Inside a robot's telescopic drive shaft, an aluminium tube slides 287 mm in and out of a carbon tube while it turns it. The aluminium tube is 28 mm in diameter with four flats, 24 mm across, and is hard-anodised 25 µm thick after machining; the carbon tube has a 33 mm bore and is 36 mm outside. A bearing piece is wanted at the carbon tube's open end, to guide the sliding tube and pass up to 48 N m from its flats, with no more than 0.3° of play and no lubricant. A 36 mm sleeve lands on its outer end when the shaft shuts. The yearly need is 60.

Phenolic laminate runs dry on a hard-anodised surface and keeps its size, so one piece serves as bearing and as torque key. It is turned from rod, and the square opening is milled.

Each opening is milled to its own tube, 0.015 to 0.035 mm wider than the anodised flats measure anywhere along their length, and the two are kept together. At the widest, 0.0175 / 7.2 mm each way is 0.28° in all. A fixed opening of 24.06 mm would leave the same 0.035 mm at exact sizes. But 0.3° is reached at 0.038 mm, and milling and anodising can't keep within the 0.003 mm between, so some pairs would exceed the limit. The model shows the middle size, 24.05 mm, for flats that the anodising brings from 24 to 24.025 mm.

The drive gives 36 N m, which the universal joint above raises to as much as 48 N m (36 / cos 41°) when the shaft leans 41°, at the edge of the robot's reach. Each flat then carries about 2,500 N on one half, 7.2 mm wide. A length of 36 mm keeps the mean pressure near 10 MPa. The same length steadies the sliding tube sideways. The corners have R4.8, which clears the 28 mm round by 1 mm, so only the flats bear.

Outside, 34 mm of the length is 32.9 mm in diameter for bonding into the carbon tube. A 2 mm flange of 36 mm covers the tube's end and takes the sleeve's knock.

CAD program (FreeCAD, mm):

```python
"""Tube guide. z from its top."""

import FreeCAD as App
import Part
from FreeCAD import Vector

LEAD = 0.5  # lead-in of bores and spigots
GLUE = 0.1
OUTER_D = 36
OUTER_BORE = 33
MIDDLE_FLATS = 24
GUIDE_L = 36
GUIDE_FLANGE = 2
GUIDE_PLAY = 0.05  # 0.025 of it is the tube's hard anodising; each opening is milled 0.015 to 0.035 over its own tube's anodised flats
GUIDE_CORNER_R = 4.8


GUIDE_SEAT = OUTER_BORE - GLUE


def guide_opening():
    """It bears on the middle tube's flats, and clears its corners."""
    side = MIDDLE_FLATS + GUIDE_PLAY
    opening = Part.makeBox(side, side, GUIDE_L, Vector(-side / 2, -side / 2, -GUIDE_L))
    corners = [e for e in opening.Edges if e.BoundBox.ZLength > GUIDE_L / 2]
    return opening.makeFillet(GUIDE_CORNER_R, corners)


lap = GUIDE_SEAT / 2
flange = Part.makeCylinder(OUTER_D / 2, GUIDE_FLANGE, Vector(0, 0, -GUIDE_FLANGE))
seat = Part.makeCylinder(lap, GUIDE_L - LEAD - GUIDE_FLANGE, Vector(0, 0, LEAD - GUIDE_L))
lead_in = Part.makeCone(lap - LEAD, lap, LEAD, Vector(0, 0, -GUIDE_L))
guide = flange.multiFuse([seat, lead_in]).removeSplitter()
guide = guide.cut(guide_opening())

result = guide
Part.show(result)
```
